A window robot of 1.3 kg is lifted off the glass by a soft handle that lies in a channel across its top. Design the handle's soft body; 100,000 a year.

Datum: middle of the channel's floor, x along it, z up.
- The floor is flat over 31 mm of width.
- Two caps cover the ends, from x = -82.3 and x = 61.5 outward. Their mouths are 26.6 mm wide and 2.5 mm high, and their tops lie at z = 5.7. The handle ends level with them.
- Posts of 4.9 mm pass through it at (-85.5, ±8) and (64.7, ±8). The left cap's room ends at x = -96.8.
- A push button of 15.7 mm works at (79.5, 0).
- A strip of stainless spring steel inside takes the pull: 0.3 mm thick, 24.4 mm wide, slotted at the posts, with four 5 mm holes. It arches from z = 1.1 at the ends to 4.7.
- Pulled with 100 N, the handle must rise at least 18 mm over a hand 80 mm wide.
- Wet hands, outdoors.

The handle must lie flat and still make room for fingers, so it has to grow longer when pulled. I let both ends slide: slots of 5.2 mm width round the posts give 6.4 mm of travel on the left and 5.6 mm on the right. With 12 mm drawn out, each leg beside the hand is 38 mm long over 31.9 mm of span, and rises √(38² - 31.9²) = 20.6 mm.

I mould it in TPU over the steel strip, since the strip carries the load and the TPU only has to bend and feel soft. Pins in the mould form the slots and hold the strip lengthwise and sideways meanwhile. They can't hold it in height, since strip and body have slots of the same size, and the melt could push it through its 0.95 mm of cover to a face. So the body has 2 mm holes down to the strip, opposite each other in both faces, for pins that clamp it: at y = ±8 every 20 mm from x = -70 to 50, and at (-90, 0) and (66, 0). The holes stay open, and the stainless strip bears the wet there. TPU fills the strip's four holes and ties both faces together.

The body is 2.2 mm thick, which leaves 0.3 mm in the mouths. It is 29 mm wide in the hand and 26 mm under the caps. Between the caps it arches by 3.5 mm, so its top ends at 5.7 mm. The right end stops at x = 75 and is scooped out round the button.

CAD program (build123d, mm):

```python
"""Strap. z counts from the glass: the channel's floor, which is the brief's z = 0, lies at z = 53.3 here."""

from functools import cache
from math import asin, cos, degrees, tan
from build123d import *

DRAFT = 1
CHANNEL_Z = 53.3
TOP_Z = 59
CAP_END = 98.3
BUTTON_CAP_L = 36.8
END_CAP_L = 16
CAP_WALL = 1.5
STRAP_W, STRAP_T = 29, 2.2
TONGUE_W, STRAP_SLIDE = 26, (6.4, 5.6)  # under end cap and button cap; drawn out, the strap clears the channel by 21 over a hand's width
CORE_T, CORE_COVER, CORE_KNEE, CORE_LAND, CORE_HOLE, CORE_HOLE_X = 0.3, 0.8, 4, 1.5, 5, (-60, -20, 20, 60)
CORE_PIN_D, CORE_PINS = 2, [*[(x, y) for x in range(-70, 51, 20) for y in (-8, 8)], (-90, 0), (66, 0)]  # the mould's pins clamp the core here
BUTTON_X = 79.5
BUTTON_D = 15.7
CAP_POST_D = 4.8
CAP_POST_Y = 8
CAP_POST_IN = 3.2
BUTTON_CAP_POSTS = [(x, y) for x in (CAP_END - BUTTON_CAP_L + CAP_POST_IN, 93) for y in (-CAP_POST_Y, CAP_POST_Y)]
END_CAP_POST_X = CAP_END - END_CAP_L + CAP_POST_IN


def discs(d, *places):
    with BuildSketch() as sketch:
        with Locations(*(places or [(0, 0)])):
            Circle(d / 2)
    return sketch.sketch


def slab(x0, x1, y0, y1, r=0, places=((0, 0),)):
    with BuildSketch() as sketch:
        with Locations(*places):
            with Locations(((x0 + x1) / 2, (y0 + y1) / 2)):
                RectangleRounded(abs(x1 - x0), abs(y1 - y0), r) if r else Rectangle(abs(x1 - x0), abs(y1 - y0))
    return sketch.sketch


def pad(sketch, z0, z1, draft=DRAFT, plane=Plane.XY, mode=Mode.ADD):
    """Extrudes a sketch from z0 to z1 on a plane; it narrows by the draft as it goes."""
    body = extrude(sketch, abs(z1 - z0), dir=(0, 0, 1), taper=draft, mode=Mode.PRIVATE)
    solids = [solid if z1 > z0 else solid.mirror(Plane.XY) for solid in body.solids()]
    add([plane.location * Pos(0, 0, z0) * solid for solid in solids], mode=mode)


def pocket(sketch, z0, z1, draft=DRAFT, plane=Plane.XY):
    pad(sketch, z0, z1, draft, plane, Mode.SUBTRACT)


FLANK = Plane.XZ  # sketches in (x, z), pads along -y
STRAP_X = (CAP_WALL + 0.3 - CAP_END, END_CAP_L - CAP_END, CAP_END - BUTTON_CAP_L, BUTTON_X - 4.5)  # tip, cap, cap, tip


def strap_line(z, reach=0):
    """A line along the strap in (x, z): level under the caps, arched between them."""
    tip0, cap0, cap1, tip1 = STRAP_X
    with BuildLine() as line:
        Line((tip0 - reach, z), (cap0 + 0.3, z))
        ThreePointArc((cap0 + 0.3, z), ((cap0 + cap1) / 2, z + TOP_Z - CHANNEL_Z - STRAP_T), (cap1 - 0.3, z))
        Line((cap1 - 0.3, z), (tip1 + reach, z))
    return line.edges()


ARCH_X, ARCH_HALF, ARCH_RISE = (STRAP_X[1] + STRAP_X[2]) / 2, (STRAP_X[2] - STRAP_X[1]) / 2 - 0.3, TOP_Z - CHANNEL_Z - STRAP_T
ARCH_R = (ARCH_HALF**2 + ARCH_RISE**2) / (2 * ARCH_RISE)
ARCH_SLOPE, CORE_Z = asin(ARCH_HALF / ARCH_R), CHANNEL_Z + STRAP_T / 2
CORE_R = (ARCH_HALF / cos(ARCH_SLOPE) - CORE_LAND) / tan(ARCH_SLOPE)


def tongues(inset):
    """The strip that runs on under both caps. Its slots round their posts let the strap draw out at both ends when it is lifted."""
    with BuildSketch() as plan:
        add(slab(STRAP_X[0], STRAP_X[3], inset - TONGUE_W / 2, TONGUE_W / 2 - inset, 2))
        add(discs(BUTTON_D + 0.5, (BUTTON_X, 0)), mode=Mode.SUBTRACT)
        for way, post, slide in zip((-1, 1), (END_CAP_POST_X, BUTTON_CAP_POSTS[0][0]), STRAP_SLIDE):
            with Locations(*[(way * (post + slide / 2), y) for y in (-CAP_POST_Y, CAP_POST_Y)]):
                SlotCenterToCenter(slide, CAP_POST_D + 0.4, mode=Mode.SUBTRACT)
    return plan.sketch


@cache
def make_strap_core():  # a sprung strip inside the strap keeps its arch, and takes its pull to the posts
    apex = CORE_Z + ARCH_HALF * tan(ARCH_SLOPE)
    crown = apex - CORE_R * (1 / cos(ARCH_SLOPE) - 1)
    with BuildSketch() as side:
        with BuildLine():
            FilletPolyline((STRAP_X[0], CORE_Z), (ARCH_X - ARCH_HALF, CORE_Z), (ARCH_X, apex), (ARCH_X + ARCH_HALF, CORE_Z), (STRAP_X[3], CORE_Z), radius=(CORE_KNEE, CORE_R, CORE_KNEE))
            offset(amount=CORE_T / 2)
        make_face()
    with BuildPart() as core:
        pad(side.sketch, -STRAP_W, STRAP_W, 0, FLANK)
        pad(tongues(CORE_COVER), CHANNEL_Z, TOP_Z, 0, mode=Mode.INTERSECT)
        for x in CORE_HOLE_X:
            pocket(discs(CORE_HOLE), 1, -1, 0, Plane(Pos(ARCH_X, 0, crown - CORE_R) * Rot(0, degrees(x / CORE_R), 0) * Pos(0, 0, CORE_R)))
    return core.part


@cache
def make_strap():
    tip0, cap0, cap1, tip1 = STRAP_X
    with BuildSketch() as side:
        with BuildLine():
            add([*strap_line(CHANNEL_Z), *strap_line(CHANNEL_Z + STRAP_T)])
            for x in (tip0, tip1):
                Line((x, CHANNEL_Z), (x, CHANNEL_Z + STRAP_T))
        make_face()
    with BuildSketch() as plan:
        add(slab(cap0 + 0.3, cap1 - 0.3, -STRAP_W / 2, STRAP_W / 2, 0.8))
        add(tongues(0))
    with BuildPart() as strap:
        pad(side.sketch, -STRAP_W, STRAP_W, 0, FLANK)
        pad(plan.sketch, CHANNEL_Z - 1, TOP_Z + 1, 0, mode=Mode.INTERSECT)
        add(make_strap_core(), mode=Mode.SUBTRACT)
        pocket(discs(CORE_PIN_D, *CORE_PINS), CHANNEL_Z - 1, TOP_Z + 1, 0)  # from both faces down to the core
    return strap.part


result = make_strap()
```
